This shell rides on the last joint of a little finger and passes a cord's pull to it, 10 N in use and 100 N at most, so that the finger straightens. Taking the end joint's axis as datum, the fingertip is 29 mm along, the finger's elastic sleeve lies up to 9.5 mm above the axis, and the neighbouring shell ends 0.1 mm before the joint with a faceted face 22 mm wide that reaches from 9.5 to 27.5 mm high; the two faces must butt when the finger is straight and part when it bends by 61 degrees. The 1.5 mm cord arrives 12.5 mm high and ends in a brass hexagon, 5 mm across flats and 10 mm long, with a hole across it and a set screw in each end, one of which needs a key from the side; a 3.6 mm knot lies beyond it, and 40 shells a year are sewn to the sleeve.

The shell must be light, smooth outside and solid where the cord ends. I print it in PETG, standing on its fingertip end, so the cord's bore is nearly upright and the hollows open upward without support.

The outline matches the neighbour's, so the end faces butt. Two hollows leave walls of about 1.6 to 1.8 mm and a middle rib 4.8 mm wide round the 2.4 mm bore. The last 13 mm stay solid for the hexagon.

The hexagon lies across the shell, 21 mm from the joint, in a pocket open on one side for the key. Its wall toward the joint is 2.5 mm thick and takes the pull. The bore climbs from 12.5 to 14.5 mm on the way there. Without that climb the pocket's lower corner, 3 mm below its middle, would reach the underside; now 2 mm remain. A 4.6 mm pocket behind holds the knot.

Four slanted 2 mm holes through the lower edges take the sewing thread.

CAD program (OpenSCAD, mm):

```openscad
// Little distal shell.

$fn = 96;

SIDES = [-1, 1];
PUSH = 0.2;
LENGTHS = [22, 25, 29];
SHELL_SIDE = [[11, 9.5], [11, 17], [9.6, 24], [6, 27.5]];  // half the faceted section, from the finger's axis
SHELL_ROOM = [[2.4, 11.3], [6.2, 11.3], [9.4, 14.5], [9.4, 17], [8.1, 23.2], [5.3, 25.9], [2.4, 25.9]];  // the hollow on each side of the rib
SHELL_GAP = 0.1;
SEAM = 0.5;
TENDON_RISE = 12.5;  // it runs within the faces that butt, so more pull can't bend a straight finger backward
TENDON_BORE = 2.4;
STITCH_D = 2;  // slanted holes through each shell's lower edges, by which its sleeve is sewn on
STITCH_IN = 3.5;
STITCH_PITCH = 8;
ANCHOR_AF = 5;
ANCHOR_L = 10;
ANCHOR_Z = 14.5;
ANCHOR_BACK = 8;
KNOT_D = 4.6;
SHELL_FOOT = SHELL_SIDE[0][1];
CORNER_R = 2;
eps = 0.01;

half = SHELL_SIDE[0][0];
tip = LENGTHS[0] + LENGTHS[1] + LENGTHS[2];
y0 = LENGTHS[0] + LENGTHS[1] + SHELL_GAP;
y1 = tip - SHELL_GAP;
anchor_y = tip - ANCHOR_BACK;

// A symmetric outline from its right half.
function mirrored(right) =
    concat(right, [for (i = [len(right) - 1 : -1 : 0]) [-right[i][0], right[i][1]]]);

// Extrudes a section across the finger from one y to another.
module across(from, to) {
    translate([0, to, 0])
        rotate([90, 0, 0])
            linear_extrude(to - from)
                children();
}

module section() {
    offset(r = CORNER_R) offset(delta = -CORNER_R)
        polygon(mirrored(SHELL_SIDE));
    // the corners at the foot stay sharp
    translate([-half, SHELL_FOOT])
        square([2 * half, 2 * CORNER_R]);
}

module body() {
    hull() {
        across(y0 + SEAM, y1 - SEAM) section();
        across(y0, y1) offset(delta = -SEAM) section();
    }
}

module room() {
    across(y0 - eps, y1 - ANCHOR_BACK - ANCHOR_AF)
        for (s = SIDES)
            polygon([for (p = SHELL_ROOM) [s * p[0], p[1]]]);
}

module tendon_way() {
    run = anchor_y - y0;
    rise = ANCHOR_Z - TENDON_RISE;
    ease = (SEAM + PUSH) / (3 * SEAM);
    translate([0, y0, TENDON_RISE]) {
        // the mouth is eased
        rotate([-90, 0, 0])
            translate([0, 0, -eps])
                cylinder(h = 3 * SEAM + eps, r1 = TENDON_BORE / 2 + SEAM + eps * ease, r2 = TENDON_BORE / 2 - PUSH);
        rotate([-atan2(run, rise), 0, 0])
            translate([0, 0, -SEAM])
                cylinder(h = norm([run, rise]) + SEAM, d = TENDON_BORE);
    }
}

module stitches() {
    middle = (y0 + y1 - ANCHOR_AF) / 2;
    for (s = SIDES, row = SIDES)
        translate([s * (half - STITCH_IN), middle + row * STITCH_PITCH / 2, SHELL_FOOT])
            rotate([0, s * 45, 0])
                cylinder(h = 4 * STITCH_IN, d = STITCH_D, center = true);
}

module anchor_pocket() {
    // the anchor's pocket opens on the little-finger side, where a key reaches its screw
    translate([ANCHOR_L / 2 - 2 * half, anchor_y, ANCHOR_Z])
        rotate([90, 0, 90])
            linear_extrude(2 * half)
                rotate(30)
                    circle(d = (ANCHOR_AF + PUSH) / cos(30), $fn = 6);
    // the knot's pocket
    translate([0, anchor_y, ANCHOR_Z])
        rotate([-90, 0, 0])
            cylinder(h = ANCHOR_BACK, d = KNOT_D);
}

difference() {
    body();
    room();
    tendon_way();
    stitches();
    anchor_pocket();
}
```
